- Task: ties a flat ribbon cable into a cast silicone palm, so that a tug doesn't pull it out or peel the rubber off it. One goes on each face of the cable.
- Datum: the cable's centreline where its slits begin; x points into the palm, y to the left.
- Cable: PVC, 50.8 mm wide, 0.8 mm thick, whole for x below 0 and split into single wires beyond.
- Silicone doesn't bond to PVC; vinyl cement does.
- The silicone layer is 3 mm thick, with the cable at mid-depth.
- The palm's wrist end is round: 29.5 mm radius about x = 3, y = 2. Its outer 1.5 mm is a separate skin, cast later.
- Load: a 20 N tug along the cable.
- Sweat and damp wiping outside.
- 40 a year.

Cement holds on the cable and silicone doesn't, so the part has to join the two. An open-weave cloth does it: one side is cemented down, and liquid silicone soaks into the other. At 0.4 mm thick, a patch on each face still leaves 0.7 mm of silicone above and below.

The outline uses most of the room there is. The front edge is straight and stops 1 mm short of the slits, so the wires stay free to part. The sides are 47 mm apart, inside the cable's edges. The rear edge is an arc of 27 mm radius, concentric with the wrist, which keeps the cloth 1 mm inside the layer's own edge.

Each patch has about 890 mm². Two of them take a 20 N tug at 0.011 MPa of shear. The outline is cut by laser.

The part in build123d (millimetres):

```python
"""Ribbon anchor. A patch of open-weave cloth, cemented to the ribbon. Silicone doesn't hold on PVC, but it soaks into the cloth,
which takes a pull on the ribbon into the palm and keeps the thin cover from peeling.
z = 0 is the patch's underside: 0.4 above the cable's centreline for the upper patch, 0.8 below it for the lower"""

from build123d import *

RIBBON_OFFSET = -2
RIBBON_END = -3  # where the slits begin, measured from the wrist's centre; in this program they are at x = 0
ANCHOR_T, ANCHOR_R, ANCHOR_W, ANCHOR_SHORT = 0.4, 27, 47, 1  # strain relief, on both faces of the ribbon
thickness = ANCHOR_T

with BuildPart() as anchor:
    with BuildSketch():
        with Locations((-RIBBON_END, -RIBBON_OFFSET)):
            Circle(ANCHOR_R)
        with Locations((-ANCHOR_SHORT, 0)):
            Rectangle(ANCHOR_R, ANCHOR_W, align=(Align.MAX, Align.CENTER), mode=Mode.INTERSECT)
    extrude(amount=thickness)

result = anchor.part
```
